The visible rim round a well from which a stack of trays rises.

- Datum: x from the trays' left end, y from the housing's front face, z from its top.
- Trays: x 0 to 300, y 16 to 104, moving vertically. The left end stays open.
- Housing top, z 0, carries the rim right of x 306 and, from x 148, behind y 110. A strip in front reaches x 20. M3 threads: (12, 8.4), (174, 117), (274, 117), (311, 60).
- A steel ledge behind the 2 mm front wall, y 2 to 13, dips for the operator's hand: z -2.5 at x 40 to 85, -34 at x 115 to 179, -2.5 at x 209 to 268. It has slots 3.2 mm wide and 5.2 mm long, along x, at y 8 and x 60.5, 147 and 240.5.
- Hands lean on it; it is wiped daily.
- 400 a year.

This rim is seen and touched, and its front rail has to follow a dip of about 32 mm. Moulded ABS gives that shape in one piece, coloured through, so wear doesn't show. The wall is 4 mm, and the upright sides have at least 0.6° of draft.

The inner edge stands 1.2 mm off the trays at its foot, and the draft only widens that gap. The front rail lies on the ledge along its whole dip, so a leaning hand loads steel and not a free plastic strip. Three tapered 3 mm pegs locate it there. The ledge's slots let the pegs follow as it shrinks or grows along x, and the screws have to allow it too: between those at x 12 and 311, ABS moves 299 × 0.00008 × 20 = 0.48 mm against the steel over 20 K, and two round 3.4 mm holes would give only 0.4 mm in all, before any moulding tolerance. So the hole at x 12 is a slot 3.4 mm wide and 5.4 mm long, along x, and the seat for its head is 6.2 mm wide and 8.2 mm long. With the round hole at x 311 that gives 1.2 + 0.2 = 1.4 mm, which leaves 0.92 mm for the moulding tolerance.

Four M3 screws hold the rest, with their heads sunk 2 mm into the rim. A lip 5 mm high runs round the right end.

The part in CadQuery (millimetres):

```python
"""Bezel. The grey rim of the tray well. The brief's datum lies at x 226, y 0, z 172 here."""

import math
import cadquery as cq

CLEAR = {2.5: 2.9, 3: 3.4, 4: 4.5, 5: 5.5, 6: 6.6}
DRAFT = 1
STATION_W = 548
STATION_T = 2
BOX_Z = (12, 172)
NOTCH_X, NOTCH_TOP, NOTCH_BOTTOM, NOTCH_Z = 373, 122, 62, 141
TRAY_X = 226
TRAY_Y = 16
TRAY_L = 300
TRAY_W = 88
WELL_RIGHT, WELL_REAR, REAR_WALL_X = 532, 110, (104, 374)  # the opening for the trays, and the ends of the rear walls
BEZEL_T, BEZEL_SCREWS = 4, ((400, 117), (500, 117), (537, 60), (238, 8.4))
BEZEL_LIP = (508, 2.4, 5)  # round the trays' right end: where its ramps begin, its thickness and its height
BEZEL_PEG_D = 3
BEZEL_PEG_Y = 8

Z = cq.Vector(0, 0, 1)


def xz(y=0):
    """Sketch in x and z; its normal points to the front."""
    return cq.Workplane("XZ", origin=(0, y, 0))


def xy(z=0):
    return cq.Workplane("XY", origin=(0, 0, z))


def outline(workplane, *corners):
    """A closed wire on the workplane through corners (u, v) or (u, v, radius)."""
    points, bends = [cq.Vector(*c[:2]) for c in corners], []
    for k, (corner, point) in enumerate(zip(corners, points)):
        radius = corner[2] if len(corner) > 2 else 0
        if not radius:
            bends.append((point, None, point))
            continue
        back = (points[k - 1] - point).normalized()
        on = (points[(k + 1) % len(points)] - point).normalized()
        half = back.getAngle(on) / 2
        reach = radius / math.tan(half)
        middle = point + (back + on).normalized() * (radius / math.sin(half) - radius)
        bends.append((point + back * reach, middle, point + on * reach))
    wire = workplane.moveTo(bends[0][2].x, bends[0][2].y)
    for start, middle, finish in bends[1:] + bends[:1]:
        wire = wire.lineTo(start.x, start.y)
        if middle is not None:
            wire = wire.threePointArc((middle.x, middle.y), (finish.x, finish.y))
    return wire.close()


def folded(path, t, radius):
    """Corners of a bent sheet's section: path is one face, and the metal lies to the left of it."""
    points = [cq.Vector(*p) for p in path]
    ways = [(b - a).normalized() for a, b in zip(points, points[1:])]
    near, far = [], []
    for point, before, after in zip(points, ways[:1] + ways, ways + ways[-1:]):
        shift = (Z.cross(before) + Z.cross(after)) * (t / (1 + before.dot(after)))
        turn = before.cross(after).z
        radii = (0, 0) if abs(turn) < 1e-6 else (radius + t, radius) if turn > 0 else (radius, radius + t)
        near.append((point.x, point.y, radii[0]))
        far.append((point.x + shift.x, point.y + shift.y, radii[1]))
    return near + far[::-1]


def bezel_front():
    """The front rail's underside, from the left: it rises at the corners and follows the grip notch."""
    top, low, rim, floor = BOX_Z[1], BOX_Z[1] - 2.5, NOTCH_TOP / 2 + 1, NOTCH_BOTTOM / 2 + 1
    return [(TRAY_X - 40, top), (TRAY_X + 28, top), (TRAY_X + 36, low), (NOTCH_X - rim, low), (NOTCH_X - floor, NOTCH_Z - 3), (NOTCH_X + floor, NOTCH_Z - 3), (NOTCH_X + rim, low),
            (WELL_RIGHT - 34, low), (WELL_RIGHT - 26, top), (STATION_W + 40, top)]


def bezel_pegs():
    """Under the middle of each level stretch of the front rail that lies on the ledge."""
    corners = bezel_front()[2:8]
    return [cq.Vector((a[0] + b[0]) / 2, BEZEL_PEG_Y, a[1]) for a, b in zip(corners[::2], corners[1::2])]


top, left, right, rear, end = BOX_Z[1], TRAY_X + 1, WELL_RIGHT + 11.5, WELL_REAR + 13, REAR_WALL_X[1] + 2
front, inner_x, (y0, y1) = STATION_T + 0.2, TRAY_X + TRAY_L + 1.2, (TRAY_Y - 1.2, TRAY_Y + TRAY_W + 1.2)
(start, t, height), rim = BEZEL_LIP, top + BEZEL_T

bezel = outline(xz(TRAY_Y), *folded(bezel_front(), BEZEL_T, 2)).extrude(TRAY_Y)
bezel = bezel.union(
    cq.Workplane(origin=(end - 5, TRAY_Y, top)).box(STATION_W - end + 5, rear + 5 - TRAY_Y, BEZEL_T, centered=False)
)

lip = outline(xz(rear), (start, rim), (STATION_W, rim), (STATION_W, rim + height), (start + 2 * height, rim + height, 3)).extrude(rear)
u0, u1, v0, v1 = start - 10, right - t - 0.4, front + t + 0.4, rear - t - 0.4
well = outline(xy(rim), (u0, v0, 2), (u1, v0, 2), (u1, v1, 2), (u0, v1, 2)).extrude(height + 1, taper=-DRAFT)
bezel = bezel.union(lip).cut(well)

plan = outline(xy(NOTCH_Z - 4), (left, front, 2), (right, front, 4), (right, rear, 4), (end, rear, 2), (end, y1, 2), (inner_x, y1, 1), (inner_x, y0, 1), (left, y0, 2))
bezel = bezel.intersect(plan.extrude(45, taper=0.6))

for peg in bezel_pegs():
    bezel = bezel.union(cq.Workplane(obj=cq.Solid.makeCone(BEZEL_PEG_D / 2, (BEZEL_PEG_D - 0.3) / 2, 4, peg, -Z)))

bezel = (
    bezel.copyWorkplane(xy(rim))
    .pushPoints(BEZEL_SCREWS[:3])
    .cboreHole(CLEAR[3], 6.2, 2)
)
# at the left screw the rim can shrink and grow along x
for d, z, depth in ((CLEAR[3], top, BEZEL_T), (6.2, top + 2, 2)):
    bezel = bezel.cut(xy(z).pushPoints(BEZEL_SCREWS[3:]).slot2D(d + 2, d).extrude(depth))

result = bezel
```
